This part carries a swinging gate along a guide rod, to suit trays of different length. Origin: along the machine, the gate's hinge axis; in height, the guide rod's axis.

On the outer face:
- two ball bearing blocks, 50 mm long, centred at (−65, 0) and (10, 0), each with four M6 threads on a 40 mm square;
- a screw's nut block centred at (−46, −174), with M6 threads at ±15 by ±14 mm.

On the inner face:
- two hinge blocks, 20 mm high, at (0, −287) and (0, 145), each with two M5 threads 26 mm apart.

On top, at height 160:
- a level plate held by two M5 × 20 screws from above, at −85 and 33. It is 10 mm thick and carries a 1.5 kg actuator that twists with 8 N·m.

Keep it light, since it is moved by hand. 60 a year.

Everything bolts to two parallel faces and one edge, so a flat plate is enough: 10 mm 6061, laser cut to 135 by 462 mm, then drilled and tapped.

The top edge settles the thickness. It takes M5 threads 13 mm deep, and 10 mm of plate leaves 2.5 mm beside each. The actuator's 8 N·m, shared by screws 118 mm apart, is only 68 N on each.

The outline runs 5 mm past the bearing blocks at both sides and 5 mm below the lower hinge block. Eight 6.6 mm holes serve the bearings. Two on a diagonal hold the nut block, which carries only the screw's thrust. Three windows between the fastenings take out about 15% of the plate.

CAD program (CadQuery, mm):

```python
"""Gate sled.

x runs along the machine and y up: the gate's hinge axis lies at x = 225, the guide rod's axis at y = 1602.
"""

import cadquery as cq

PITCH = {4: 0.7, 5: 0.8, 6: 1, 8: 1.25, 10: 1.5, 16: 1.5, 18: 1, 20: 2.5, 22: 1.5}
CLEAR = {4: 4.5, 5: 5.5, 6: 6.6, 8: 9, 10: 11}
PLATE = 10
LENGTH_SCREW_Z = 1428
LENGTH_ROD_Z = 1602
BUSHING_X = (160, 235)
BUSHING_HOLES = [(x, z) for x in (-20, 20) for z in (-20, 20)]
LENGTH_NUT_X, LENGTH_NUT_HOLES = 179, [(-15, -14), (15, 14)]
SLED_X = (130, 265)
SLED_Z = (1300, 1762)
GATE_X = 225
PIVOT_Z = (1315, 1747)
PIVOT_HOLES = (-13, 13)
DECK_SCREW_X = (140, 258)


def tap(d, depth):
    """Blind threads, with the tap drill's run-out and point."""
    core, end = d - PITCH[d], depth + 3 * PITCH[d]
    return (
        cq.Workplane("XY")
        .polyline([
            (0, 0),
            (d / 2, 0),
            (d / 2, -depth),
            (core / 2, -depth),
            (core / 2, -end),
            (0, -end - 0.3 * core),
        ])
        .close()
        .revolve(360, (0, 0), (0, 1))
    )


def slab(x, y, t, r):
    """A plate of thickness t about the plane, its corners rounded by r."""
    return (
        cq.Workplane("XY")
        .box(x[1] - x[0], y[1] - y[0], t)
        .edges("|Z")
        .fillet(r)
        .translate(((x[0] + x[1]) / 2, (y[0] + y[1]) / 2, 0))
    )


SLED_SCREWS = [(x + u, LENGTH_ROD_Z + v) for x in BUSHING_X for u, v in BUSHING_HOLES] + [(LENGTH_NUT_X + u, LENGTH_SCREW_Z + v) for u, v in LENGTH_NUT_HOLES]
PIVOT_SCREWS = [(GATE_X + x, z) for z in PIVOT_Z for x in PIVOT_HOLES]


def make_gate_sled():
    sled = slab(SLED_X, SLED_Z, PLATE, 3)
    for z in ((1335, 1395), (1462, 1566), (1638, 1727)):
        sled = sled.cut(slab((176, 214), z, PLATE, 6))
    for d, points in ((CLEAR[6], SLED_SCREWS), (CLEAR[5], PIVOT_SCREWS)):
        sled = sled.cut(
            cq.Workplane("XY").pushPoints(points).circle(d / 2).extrude(PLATE / 2, both=True)
        )
    for x in DECK_SCREW_X:
        sled = sled.cut(tap(5, 13).translate((x, SLED_Z[1], 0)))
    return sled


result = make_gate_sled()
```
